A robot's right mop spins clockwise, seen from above, and must rise 10 mm when its drive runs backward. This sleeve turns the mop's spindle and lifts it. 200,000 a year.

Datum: lower face of the sleeve's ball bearing, on the spin axis; z up, in mm.
- Bearing: bore 15, z 0 to 5.
- Spindle: 11 across, slides and turns inside. Its cross peg, 3 across and 14 long, has its centre at z 10.5 with the mop down and 20.5 with it lifted.
- The lift takes 120° of turn. Over the next 15° the lifted mop must rest level, so that it cannot run down.
- Drive gear: sits on the sleeve from z 5 and is welded to it, with a shoulder at z 25.7. It carries the faces that close the peg's path from above, 2.1 over the path.
- Torque: 0.18 N·m, 0.6 peak.
- Damp; greased once.

The gear already closes the peg's path from above, so the sleeve needs only the lower half: two ramps, 180° apart and open upward. A two-plate mould can then form a helix without unscrewing. Seen from above, the ramps climb clockwise, 10 mm in 120°, and end in a level land 0.1 mm under the lifted peg.

With the mop down, the peg bears on an upright wall at the foot of each ramp. At 0.6 N·m each wall takes up to 0.3 / 0.0057 = 53 N. The wall is the side of a full-height rib about 1.6 mm thick, and behind that lies the other ramp's land, 6.9 mm above the peg's top, so solid material backs it.

Acetal slides well on steel. The foot is 15.1 mm across for a press fit in the bearing. The bore is 11.3 mm at the foot, which leaves clearance on the spindle after the press fit has squeezed it; from z 2.6 it widens to 11.9 mm at the top, for the mould's core. Above the bearing the outside tapers by 0.6° a side, for the mould and to guide the gear on. The sleeve ends 0.2 mm short of the gear's shoulder.

The part in FreeCAD (millimetres):

```python
"""Right lift sleeve. Here z = 0 is the floor, 34.5 below the brief's datum; the spin axis and the way up are the same."""

import math
import FreeCAD as App
import Part
from FreeCAD import Vector

DRAFT = 0.6
LEAN = math.tan(math.radians(DRAFT))
TIGHT = 0.1  # interference of a moulded press seat; a knurl, flat or shoulder takes the load
LEAD_IN = 0.4  # chamfer at the mouth of a seat, and on what goes into it
MOP_LIFT = 10
SPINDLE_D = 11
PEG_Z = 45
LIFT_TURN = 120
LIFT_LAND = 15
MOP_BEARING_Z = 34.5
ORIGIN, UP = Vector(0, 0, 0), Vector(0, 0, 1)


def outline(*corners):
    """A closed wire through the corners."""
    points = [Vector(*c) for c in corners]
    return Part.makePolygon(points + points[:1])


def lathe(*profile):
    """A solid of revolution about Z from corners (radius, z)."""
    return Part.Face(outline(*[(r, 0, z) for r, z in profile])).revolve(ORIGIN, UP, 360)


PEG_D, PEG_ROOM = 3, 2.1  # the ramps lie so far over and under the pegs' path
SLEEVE_TOP, RAMP_SPAN = PEG_Z + MOP_LIFT + 5, (-15.6, LIFT_TURN + LIFT_LAND + 15.6)
SLEEVE_R = (15 + TIGHT) / 2  # pressed into a 6802 bearing
sleeve_r = lambda z: SLEEVE_R - (z - MOP_BEARING_Z - 5) * LEAN


def over_ramp(hand):
    """All that lies above the lower ramps. At the top each runs into a level land, on which a lifted mop rests without any friction."""
    offset, level, top = -PEG_ROOM, PEG_Z + MOP_LIFT - (PEG_D / 2 + 0.1), SLEEVE_TOP + 1
    knee, sections = (level - PEG_Z - offset) * LIFT_TURN / MOP_LIFT, []
    for k in range(9):
        angle = RAMP_SPAN[0] + (knee + 5 - RAMP_SPAN[0]) * k / 8
        path = PEG_Z + MOP_LIFT * angle / LIFT_TURN
        lean = (k / 4 - 1) * LEAN * 1.2
        section = outline(*[(r, hand * lean * (z - path), z) for r, z in ((5, path + offset), (8.2, path + offset), (8.2, top), (5, top))])
        sections.append(section.rotated(ORIGIN, UP, hand * angle))
    ramp = Part.makeLoft(sections, True, False, False, 8)

    # the room over the land: its end wall leans outwards from the land up, its other side lies within the ramp's room
    high = top + 0.2
    side = outline((4, 0, level), (4, -hand * 4, level), (4, -hand * 4, high), (4, hand * (high - level) * LEAN, high))
    land = Part.Face(side).extrude(Vector(4.4, 0, 0)).rotated(ORIGIN, UP, hand * RAMP_SPAN[1])

    wedge = ramp.fuse(land).removeSplitter()
    return [wedge, wedge.rotated(ORIGIN, UP, 180)]


hand = -1

bore = SPINDLE_D / 2 + 0.15  # the bearing closes it by 0.05
sleeve = lathe(
    (bore, MOP_BEARING_Z),
    (SLEEVE_R - LEAD_IN, MOP_BEARING_Z),
    (SLEEVE_R, MOP_BEARING_Z + LEAD_IN),
    (SLEEVE_R, MOP_BEARING_Z + 5),
    (sleeve_r(SLEEVE_TOP), SLEEVE_TOP),
    (bore + 0.3, SLEEVE_TOP),
    (bore, MOP_BEARING_Z + 2.6),
)
for wedge in over_ramp(hand):
    sleeve = sleeve.cut(wedge)

result = sleeve.removeSplitter()
Part.show(result)
```
